We need the left end plate of a nitrogen-swept switchgear box, 12 a year. It also lets the box's gas and cables out to two sockets in the cabinet's side wall. Dimensions are in mm, y back from the cabinet's front and z from the floor.

The box's folded shell butts against the plate's inner face; its outline runs from y = 51 to 290 and z = 1,626 to 2,247. A frame post lies against the outer face, its rear at y = 52.5, between rails at z = 1,631 and 2,242. The joint to it must be gas-tight.

A rectangular collar, 102 × 51 outside with a 97 × 46 bore, leads from the plate to the side wall, centred at y = 152.5, z = 1,676. The sockets sit 35 apart in it, and their nuts, 27 across flats, go on from inside the box. Two 12.7 cable bars end on the plate at y = 125 and 185, z = 1,640.

The plate has to close the shell, seal to the post and leave a way to the sockets. A flat 1.52 mm sheet of 304 does all three. It is laser-cut, with no bends and no tooling for 12 a year.

The main outline is 239 × 621 mm, the same as the shell's, so the weld runs along matching edges. At the front a tongue reaches 8 mm further, over the post's face. Without it the plate would overlap the post by only 1.5 mm, too little for a gas-tight weld. The tongue is 610.8 mm high, which leaves 0.1 mm to the rail at each end.

The opening is 97 × 46 mm, the collar's full bore, with 3 mm corners. A 27 mm nut measures 31 mm over its corners, and two of them at 35 mm pitch take 66 mm, so both pass through. The opening's lower edge is at z = 1,653, 6.6 mm above the cable bars.

The part in build123d (millimetres):

```python
"""Socket box end, drawn flat about the middle of its main outline, which lies at y = 170.5, z = 1,936.5 in the cabinet.
Here x runs to the cabinet's front, y up, and z outward from the inner face; the opening's y and z below are its places along x and y."""

from build123d import *

SKIN = 1.52
TUBE = 38
TUBE_DEEP = 51
TUBE_WALL = 2.5
FIT = 0.2  # round what is welded into an opening
HEIGHT = 2280
LINTEL_Z = 1593
HEAD_Z = LINTEL_Z + TUBE
TOP_Z = HEIGHT - TUBE
BOX_TONGUE = 8
BOX_Y = 290
SOCKET_Y = (135, 170)
SOCKET_Z = 1676
BACKPLATE_Z = (HEAD_Z + TOP_Z) / 2
BOX_LOW, BOX_HIGH, COLLAR = HEAD_Z - 5, TOP_Z + 5, (102, 51)
CUT = Mode.SUBTRACT


def ends(size):
    """A span as its two ends; a plain number is a length about zero."""
    return sorted(size) if isinstance(size, tuple) else (-size / 2, size / 2)


def row(pitch, count, middle=0):
    return [middle + pitch * (k - (count - 1) / 2) for k in range(count)]


def block(x, y, z, r=0, mode=Mode.ADD):
    """A rectangle with corners of radius r, extruded along z."""
    (x0, x1), (y0, y1), (z0, z1) = ends(x), ends(y), ends(z)
    with BuildSketch(Plane.XY.offset(z0)) as outline:
        with Locations(((x0 + x1) / 2, (y0 + y1) / 2)):
            RectangleRounded(x1 - x0, y1 - y0, r) if r else Rectangle(x1 - x0, y1 - y0)
    extrude(outline.sketch, z1 - z0, mode=mode)


def box_end(s):
    """Its tongue laps the head post, to which it is seal welded."""
    half = (BOX_Y - TUBE_DEEP) / 2
    block(2 * half, BOX_HIGH - BOX_LOW, (0, SKIN))
    block(tuple(row(2 * BOX_TONGUE, 2, -s * half)), TOP_Z - HEAD_Z - FIT, (0, SKIN))


y, z = (TUBE_DEEP + BOX_Y - sum(SOCKET_Y)) / 2, SOCKET_Z - BACKPLATE_Z
with BuildPart() as part:
    box_end(-1)
    block(tuple(row(COLLAR[0] - 2 * TUBE_WALL, 2, y)), tuple(row(COLLAR[1] - 2 * TUBE_WALL, 2, z)), (0, SKIN), 3, CUT)

result = part.part
```
